Each finger of a robot hand has an aluminium coupling rod with an eye at both ends, and the eyes need a bearing that lasts.
- The eye is a 3.0 mm hole through the rod's full width of 5.2 mm.
- At one end of the rod a slot 2.7 mm wide crosses the middle of the eye, so the bearing is bare there and held only on both sides of it.
- A hardened steel pin, 1.97 mm in diameter, passes through and rocks to and fro by up to about a quarter turn.
- At its other end the rod has only 0.1 mm on each side between two cheeks, so nothing may stick out there.
- Largest load on a pin: 255 N, at low speed.
- It is greased once, on assembly, and works indoors.
- Eight per hand make 8,000 a year.

With 255 N on a 2 mm pin, length is what keeps the pressure down. I use the rod's whole 5.2 mm: 255 / (2 × 5.2) = 25 MPa, comfortable for greased phosphor bronze that only rocks. Two short bushes at the slotted end would lose the 2.7 mm in the middle, so one plain sleeve bridges it, and the same piece serves both ends.

There is no flange, since 0.1 mm beside the rod leaves no room for one. A press fit holds it instead: 3.02 mm outside in the 3.0 mm eye, with a small lead-in at one end. Pressing closes the bore by about 0.01 mm, so I turn it to 2.02 mm and the pin keeps some 0.04 mm of play. The wall is 0.5 mm.

The model, in CadQuery:

```python
"""Eye bush. Pressed into each eye of a finger's strut, and greased."""

import cadquery as cq

LINK_PRESS = 0.02
LINK_LEAD_IN = 0.2
STRUT_W = 5.2
EYE_BUSH_D, EYE_BUSH_BORE = 3, 2.02  # pressing closes the bore by 0.01

r, hole, c = (EYE_BUSH_D + LINK_PRESS) / 2, EYE_BUSH_BORE / 2, LINK_LEAD_IN
bush = (
    cq.Workplane("XZ")
    .polyline([(hole, 0), (r, 0), (r, STRUT_W - c), (r - c / 2, STRUT_W), (hole, STRUT_W)])
    .close()
    .revolve(360, (0, 0), (0, 1))
)

result = bush
```
